This part closes the top of a gas purifier and lets the gas in. Measure from its outer face, inward. It sits on a tube of 88.9 mm outside and 84.9 mm bore, whose end lies at 1.2 mm. On the axis it takes a port stub: a 15.96 mm spigot reaching 7 mm in, with a 23 mm foot on the outer face. The stub is welded from the gas side. A porous metal disc, 25.4 × 3 mm, lies with its outer side at 10 mm. No gas may pass round it, and up to 10 bar can push it inward, about 500 N. An 84 mm mesh pad presses flat against the cap at 13.5 mm with about 100 N. The gas is ultra-clean, so avoid tight gaps on its side. The tube joint must be helium-tight. We build 2,000 purifiers a year with one of these in each.

Pressure pushes the disc away from the cap, so a shelf alone cannot hold it. I turn a 25.32 mm seat, 0.08 mm under the disc, and make it 3.5 mm deep. The 0.5 mm of lip left standing melts down onto the rim as filler, which holds and seals the disc. Behind it, a well 22 mm wide and 3 mm deep spreads the gas over the disc.

The cap is 316L, turned from a sawn slug and electropolished. Its 1.2 mm rim lies on the tube end, and an 84.8 mm register 1.2 mm long centres it. Both melt into the corner weld. The hub then drops to 82 mm, 1.45 mm clear of the tube, so there is no tight crevice. Its flat face at 13.5 mm bears on the pad. The 16 mm port hole runs through the 7 mm web, so the spigot ends flush in the well for welding.

The model, in OpenSCAD:

```openscad
// Inlet cap.

$fn = 256;

BODY_D = 88.9;
WALL = 2;
BODY_BORE = BODY_D - 2 * WALL;
EDGE = 0.3;
CAP_EDGE_R = 0.8;
CAP_RIM = 1.2;  // this lip melts into the corner weld, which is blended flush
CAP_WEB = 7;
REGISTER_D = BODY_BORE - 0.1;  // centres the cap and melts into the weld's root
REGISTER_L = 1.2;
CAP_HOLE = 16;
HUB_D = 82;  // stands well clear of the shell: no crevice
HUB_ROOT_R = 0.8;
FRIT_D = 25.4;
DISC_T = 3;
DISC_PRESS = 0.08;  // the seat is so much smaller, so that the seam is shut
LIP_H = 0.5;  // the seat's edge as turned; it melts down flush onto the disc's rim as filler
SEAT_Z = 10;
WELL_D = 22;
CAP_H = SEAT_Z + DISC_T + LIP_H;

disc_d = FRIT_D;
seat_r = (disc_d - DISC_PRESS) / 2;
shoulder = CAP_RIM + REGISTER_L;

// Points of an arc around c, from angle a0 to a1.
function arc(c, r, a0, a1, steps = 16) =
    [for (i = [0 : steps])
        let (a = a0 + (a1 - a0) * i / steps)
        c + r * [cos(a), sin(a)]];

module cap() {
    rotate_extrude()
        polygon(concat(
            // rim, with its round lower edge
            [[CAP_HOLE / 2 + EDGE, 0]],
            arc([BODY_D / 2 - CAP_EDGE_R, CAP_EDGE_R], CAP_EDGE_R, -90, 0),
            [[BODY_D / 2, CAP_RIM]],
            // register
            [[REGISTER_D / 2, CAP_RIM],
             [REGISTER_D / 2, shoulder - EDGE],
             [REGISTER_D / 2 - EDGE, shoulder]],
            // hub
            arc([HUB_D / 2 + HUB_ROOT_R, shoulder + HUB_ROOT_R], HUB_ROOT_R, 270, 180),
            [[HUB_D / 2, CAP_H]],
            // port, well and disc seat
            [[seat_r, CAP_H],
             [seat_r, SEAT_Z],
             [WELL_D / 2, SEAT_Z],
             [WELL_D / 2, CAP_WEB],
             [CAP_HOLE / 2, CAP_WEB],
             [CAP_HOLE / 2, EDGE]]
        ));
}

cap();
```
